An energy chain feeds the elevator's trolley, which runs 1,800 mm either way along a girder. This bracket joins the chain's moving end to the trolley.

Take the middle of the girder's top face as datum.

- **Trolley:** an upright plate of aluminium 6061, 20 mm thick, 153 to 173 mm to one side. Its top edge is level with the datum. The bracket stands there for good, centred 230 mm from the trolley's middle; the edge is straight as far as 260 mm.
- **Chain:** bending radius 85 mm, so its moving end lies 170 mm up, over the datum. Two 9 mm cables leave it there, along the girder, and must be tied down.
- **Trough:** it guides the chain, is 44 mm wide and 160 mm high, and stands on the datum. The bracket passes over it.

Chain and cables weigh about 2 kg, so allow 20 N. Sixty a year.

The part is one folded strip, an upright on the trolley's edge and an arm that reaches back over the girder, with a gusset welded into the corner between them.

It's laser cut from 4 mm aluminium 5052, which welds to the 6061 trolley and takes a fold of 4 mm inside radius. 6061-T6 would tend to crack there.

The arm's top lies at 170 mm, the height of the chain's upper run. At 4 mm thick its underside clears the 160 mm trough by 6 mm while it bears no load. The strip is 60 mm wide, all that the straight part of the trolley's edge allows round the given centre.

The load is small. At the upright's foot, 20 N × 161 mm / (60 × 4² / 6 mm³) = 20 MPa, while 5052 softened by welding still yields at about 65 MPa.

The strip alone is strong enough, but not stiff enough. Over the trough's far wall, 20 N would lower the arm by 4.4 mm through the upright's bending and 1.5 mm through its own, so of the 6 mm nothing would be left and it could scrape. That's why a 4 mm gusset is welded into the corner under the arm, in the middle of the strip's width, 120 mm along the arm and 150 mm down the upright. Only the lowest 16 mm of the upright still bend freely, which lowers the arm by 0.4 mm. The whole sag stays under 1 mm, so at least 5 mm of clearance remain. The gusset ends 17 mm short of the trough. Its corners are cut off by 10 mm, to clear the fold and to give the welds blunt ends.

Two slots of 6 × 12 mm, 24 mm apart, lie either side of the cables, so that a tie goes down through one and up through the other.

The tie holds the cables only. If nothing else held the chain's end link, the cables would have to drag the chain along. So the link is screwed down with two M5 screws, through two slots of 5.5 × 14 mm between the tie's slots and the edge where the chain arrives. The link's pitch isn't given, so these slots run across the strip: the chain is ordered with an end link whose two holes lie side by side, 12 to 28 mm apart.

The screws have button heads and go in from below, with their nuts on the link. The heads are 2.75 mm high, which still leaves over 2 mm above the trough when the arm is loaded.

The part in build123d (millimetres):

```python
"""Chain bracket."""

import functools
from build123d import *

RIGHT = (1, 0, 0)
BACK = (0, 1, 0)
UP = (0, 0, 1)
CUT = Mode.SUBTRACT
BEAM = (160, 80, 8)  # width, height and wall


def spaced(count, pitch):
    return [(k - (count - 1) / 2) * pitch for k in range(count)]


ELEVATOR_X = 3530
GIRDER = (300, 200, 12)
SEAT_SUNK = 2
BLOCK_HEIGHT = 55
TROLLEY_SIZE = (540, 440, 20)
RAM_FACE_X = ELEVATOR_X - BEAM[1] / 2
TROLLEY_X = RAM_FACE_X - BLOCK_HEIGHT
GIRDER_FACE_X = TROLLEY_X - TROLLEY_SIZE[2] - BLOCK_HEIGHT
GIRDER_X = GIRDER_FACE_X + SEAT_SUNK - GIRDER[1] / 2
TIE_SLOT = (12, 6, 24)
CHAIN_SPAN = 170
CHAIN_BRACKET = (60, 4)
CHAIN_GUSSET = (120, 150, 10)  # along the arm, down the upright, and off each corner
LINK_SLOT, LINK_SLOT_PITCH, LINK_SLOT_Y = (14, 5.5), 20, -20  # for the M5 screws of the chain's end link, which arrives from -y
AL5052 = "aluminium 5052-H32"
ALUMINIUM = "aluminium"
PIECES = {}


def listed(entry):
    def mark(make):
        make = functools.cache(make)
        folder = make.__name__.removeprefix("make_")
        make.piece = folder.replace("_", " ").capitalize()
        PIECES[make.piece] = entry if "bought" in entry else {"folder": folder, **entry}
        return make
    return mark


def made(material, finish, **more):
    return listed({"material": material, "finish": finish, **more})


def rods(starts, way, d, length, mode=Mode.ADD):
    if starts:
        with Locations(*[Plane(p, z_dir=way) for p in starts]):
            Cylinder(d / 2, length, align=(Align.CENTER, Align.CENTER, Align.MIN), mode=mode)


def drill(starts, way, d, depth):
    rods(starts, way, d, depth, CUT)


@functools.cache
def rounded(w, h, r):
    with BuildSketch() as outline:
        RectangleRounded(w, h, r)
    return outline.face()


def bosses(starts, way, w, h, r, length, mode=Mode.ADD):
    """Bars with round corners; w lies along x, or along y if the bars run along x."""
    extrude([Plane(p, x_dir=BACK if way[0] else RIGHT, z_dir=way) * rounded(w, h, r) for p in starts], length, dir=way, mode=mode)


def polygon(points, plane=Plane.XY):
    with BuildSketch(plane) as outline:
        Polygon(*points, align=None)
    return outline.sketch


def openings(cuts, z0, z1):
    """Cuts round (x, y, d) and square (x, y, w, h) openings from z0 to z1."""
    for size in dict.fromkeys(cut[2:] for cut in cuts):
        starts = [(*cut[:2], z0) for cut in cuts if cut[2:] == size]
        if len(size) == 1:
            drill(starts, UP, *size, z1 - z0)
        else:
            bosses(starts, UP, *size, min(2 * (z1 - z0), min(size) / 4), z1 - z0, CUT)


def tie_bridges(spots, along=RIGHT):
    """Pairs of slots, for ties round what runs along x or y."""
    size = TIE_SLOT[:2] if along[0] else TIE_SLOT[1::-1]
    return [(x + k * along[1], y + k * along[0], *size) for x, y in spots for k in spaced(2, TIE_SLOT[2])]


def beside(points, offset):
    """The corners of a line that runs to the left of these."""
    path = [Vector(*p) for p in points]
    lefts = [Vector(a.Y - b.Y, b.X - a.X).normalized() for a, b in zip(path, path[1:])]
    return [tuple(p + (a + b) * (offset / (1 + a.dot(b))))[:2] for p, a, b in zip(path, lefts[:1] + lefts, lefts + lefts[-1:])]


def folded(points, t, plane, r=None):
    """The section of a folded sheet: points are the corners of one face, the metal lies to their left, and r is the inside radius."""
    r = r or t
    path = [Vector(*p) for p in points]
    ways = [(b - a).normalized() for a, b in zip(path, path[1:])]
    other = [Vector(p) for p in beside(points, t)]
    outer_inner = [(p, q) if a.cross(b).Z > 0 else (q, p) for p, q, a, b in zip(path[1:], other[1:], ways, ways[1:])]
    with BuildSketch(plane) as section:
        Polygon(*path, *other[::-1], align=None)
        for radius, bends in zip((r + t, r), zip(*outer_inner)):
            fillet([v for v in section.vertices() if any((Vector(v) - p).length < 0.01 for p in bends)], radius)
    return section.sketch


@made(AL5052, ALUMINIUM)
def make_chain_bracket():
    (w, t), reach = CHAIN_BRACKET, TROLLEY_X - TROLLEY_SIZE[2] / 2 - GIRDER_X
    (along, down, cut), x, z = CHAIN_GUSSET, reach - t, CHAIN_SPAN - t
    gusset = [(x, z - cut), (x, z - down), (x - cut, z - down), (x - along, z - cut), (x - along, z), (x - cut, z)]
    link_slots = [(u, LINK_SLOT_Y, *LINK_SLOT) for u in spaced(2, LINK_SLOT_PITCH)]
    with BuildPart() as bracket:  # it stands on the trolley's edge; origin on top of the girder, where the chain lies
        extrude(folded([(reach, 0), (reach, CHAIN_SPAN), (-w / 2, CHAIN_SPAN)], t, Plane.XZ), w / 2, both=True)
        extrude(polygon(gusset, Plane.XZ), t / 2, both=True)  # welded in: it keeps the loaded arm off the trough
        openings([*tie_bridges([(0, 0)], BACK), *link_slots], CHAIN_SPAN - t, CHAIN_SPAN)
    return bracket.part


result = make_chain_bracket()
```
